- A gear wheel that is also the slipping half of a safety clutch, in the drive of a child's leg brace.
- It must pass torque up to 1.1 N m to the cone it sits on, then slip smoothly, in grease.
- Datum: shaft axis; z = 0 is the lower end of the mesh, upward.
- Pinion: 13 teeth, module 0.4, profile shift +0.4, at z = -0.1 to 3.2, centre distance 13.2.
- Below: a disc spring of 15 outside diameter pushes up with 555 N at its outer edge, at z = 0.9.
- Above: a steel cone of 30 deg half angle, 13.15 in diameter at z = 1.2 and 14.77 at z = 2.6.
- Other gears pass at z = -0.4 and z = 3.1; the case leaves a radius of 11.3.
- 200 a year.

Since the wheel has to turn on its shaft when it slips, it is a ring without a hub. The centre distance fixes 53 teeth, and a shift of -0.4 matches the pinion. It is 2.8 mm thick, between the neighbouring gears.

From above, a hollow cone narrows from 15 to 13 mm at 30 deg half angle. That is far steeper than the friction angle of greased steel, about 8 deg, so the cone can't jam. With a friction of 0.14 the cone passes 555 x 0.14 x 0.007 / sin 30 = 1.1 N m. The spring's inner edge rubs too and adds about 0.2, and friction varies, so each clutch must be set by measurement, to 1.1 in all.

From below, a recess 15.4 mm wide and 0.9 deep makes room for the spring, whose 5.2 mm bore is centred by the 5.03 mm shaft. At least 2.2 mm of steel remains under the teeth. The cone spreads the ring with 153 N of hoop tension, about 20 MPa.

16MnCr5 is turned, hobbed and case-hardened; then the cone is ground, because it is a rubbing face.

The model, in FreeCAD:

```python
"""Second wheel. A toothed ring, which the disc spring in its recess presses up onto the clutch's cone.
The lower end of the mesh, the brief's z = 0, is at z = 10 here."""

import math
import FreeCAD as App
import Part
from FreeCAD import Vector

STAGE_2 = (0.4, 13, 53, 0.4)
BACKLASH = 0.03
WHEEL_2_Z = (10, 12.8)
CLUTCH_D, CLUTCH_ANGLE, CLUTCH_BORE = 15, 30, 13        # the wheel's hollow cone: its mouth, half angle and throat
DISC_SPRING = (15, 5.2, 0.7)
DISC_Z = (9.9, 10.9)
DISC_PLAY = 0.2


def polar(radius, angle):
    return radius * math.cos(math.radians(angle)), radius * math.sin(math.radians(angle))


def tip_d(module, teeth, shift):
    return module * (teeth + 2 + 2 * shift)


def bore(d, zs):
    """An upright cylinder on the axis between two heights."""
    return Part.makeCylinder(d / 2, zs[1] - zs[0], Vector(0, 0, zs[0]))


def gear(module, teeth, shift, z):
    """The outline of an involute spur gear of 20 degrees at height z, with a tooth on the x axis."""
    pressure, pitch = math.radians(20), module * teeth / 2
    base, tip, root = pitch * math.cos(pressure), tip_d(module, teeth, shift) / 2, pitch - module * (1.25 - shift)
    involute = lambda a: math.tan(a) - a
    thick = module * (math.pi / 2 + 2 * shift * math.tan(pressure)) - BACKLASH
    half = lambda r: math.degrees(thick / (2 * pitch) + involute(pressure) - involute(math.acos(min(base / r, 1))) + (0.1 * module / r if r == root else 0))
    flank, step = [root, pitch + shift * module, tip], 360 / teeth
    at = lambda r, angle: Vector(*polar(r, angle), z)
    edges = []
    for middle in (k * step for k in range(teeth)):
        edges += [Part.Arc(*[at(r, middle - half(r)) for r in flank]).toShape(),
                  Part.LineSegment(at(tip, middle - half(tip)), at(tip, middle + half(tip))).toShape(),
                  Part.Arc(*[at(r, middle + half(r)) for r in flank[::-1]]).toShape(),
                  Part.LineSegment(at(root, middle + half(root)), at(root, middle + step - half(root))).toShape()]
    return Part.Face(Part.Wire(edges))


CLUTCH_FACE = [(CLUTCH_D / 2, WHEEL_2_Z[1]), (CLUTCH_BORE / 2, WHEEL_2_Z[1] - (CLUTCH_D - CLUTCH_BORE) / 2 / math.tan(math.radians(CLUTCH_ANGLE)))]

low, high = WHEEL_2_Z
part = gear(STAGE_2[0], STAGE_2[2], -STAGE_2[3], low).extrude(Vector(0, 0, high - low))
part = part.cut(bore(DISC_SPRING[0] + 2 * DISC_PLAY, (low, DISC_Z[1])))
part = part.cut(Part.makeCone(CLUTCH_BORE / 2, CLUTCH_D / 2, high - CLUTCH_FACE[1][1], Vector(0, 0, CLUTCH_FACE[1][1])))
part = part.cut(bore(CLUTCH_BORE, WHEEL_2_Z))

result = part
Part.show(result)
```
